- Protects the open power socket of a motor from the packing bench until the customer fits the cable; then it is thrown away.
- The socket's shroud measures 15.4 x 8.4 mm outside, with R2.2 corners. It stands 5 mm above the socket's face, its walls leaning in by 1°.
- Contact pins inside the shroud reach 4.7 mm above that face and must not be pressed.
- A rubber seal, 1 mm thick, lies on the face round the shroud and stays there.
- Goes on and comes off by hand without a tool, and stays on in a parcel.
- 100,000 a year, at the lowest cost that does this.

Something that grips by its own stretch needs no catch on the socket, so this is a one-piece cap moulded in soft TPE. The elastomer also lets it be stripped off the core.

The cavity is 0.2 mm smaller than the shroud on every side: 15.0 x 8.0 mm. Across the short side that is a stretch of 5 %. The wall is 1.4 mm thick.

The rim starts 1.1 mm above the socket's face, so it clears the seal by 0.1 mm and still holds 3.9 mm of the shroud. The roof rests on the shroud's edge at 5 mm, which leaves 0.3 mm over the longest pin. Outer edges are rounded by 2 mm, and a domed pip, about 7.2 mm across at the roof and 2.7 mm high, stands on top.

The part in CadQuery (millimetres):

```python
"""Power hood."""

import cadquery as cq

MOULD_DRAFT = 1
POWER_SHROUD = (15.4, 8.4)
SHROUD_R = 2.2
SHROUD_H = 5
HOOD_WALL, HOOD_EDGE, HOOD_GRIP, HOOD_RIM = 1.2, 2, 0.2, 1.1
POWER_PIP = (8.8, 2.7)


def pad(size, radius, grow=0):
    return (
        cq.Sketch()
        .rect(size[0] + 2 * grow, size[1] + 2 * grow)
        .vertices()
        .fillet(radius + grow)
    )


def drafted(outline, start, end, angle):
    """The outline at height start, extruded up to height end, its walls leaning in by the draft angle."""
    return (
        cq.Workplane("XY", origin=(0, 0, start))
        .placeSketch(outline)
        .extrude(end - start, taper=angle)
    )


size = POWER_SHROUD
pip = POWER_PIP

top, skirt, height = SHROUD_H + HOOD_WALL, pip[0] / 2, pip[1]

cap = (
    drafted(pad(size, SHROUD_R, grow=HOOD_WALL), HOOD_RIM, top, MOULD_DRAFT)
    .faces(">Z")
    .edges()
    .fillet(HOOD_EDGE)
)

dome = (
    cq.Workplane("XZ")
    .moveTo(0, top + height)
    .spline(
        [(0.42 * skirt, top + 0.62 * height), (skirt, top - 0.5)],
        tangents=[(1, 0), (1, -0.5)],
        includeCurrent=True,
    )
    .lineTo(skirt, top - 0.9)
    .lineTo(0, top - 0.9)
    .close()
    .revolve(360, (0, 0, 0), (0, 1, 0))
)

cavity = (
    drafted(pad(size, SHROUD_R, grow=-HOOD_GRIP), 0, SHROUD_H, MOULD_DRAFT)
    .faces(">Z")
    .edges()
    .fillet(0.5)
)

result = cap.union(dome).cut(cavity)
```
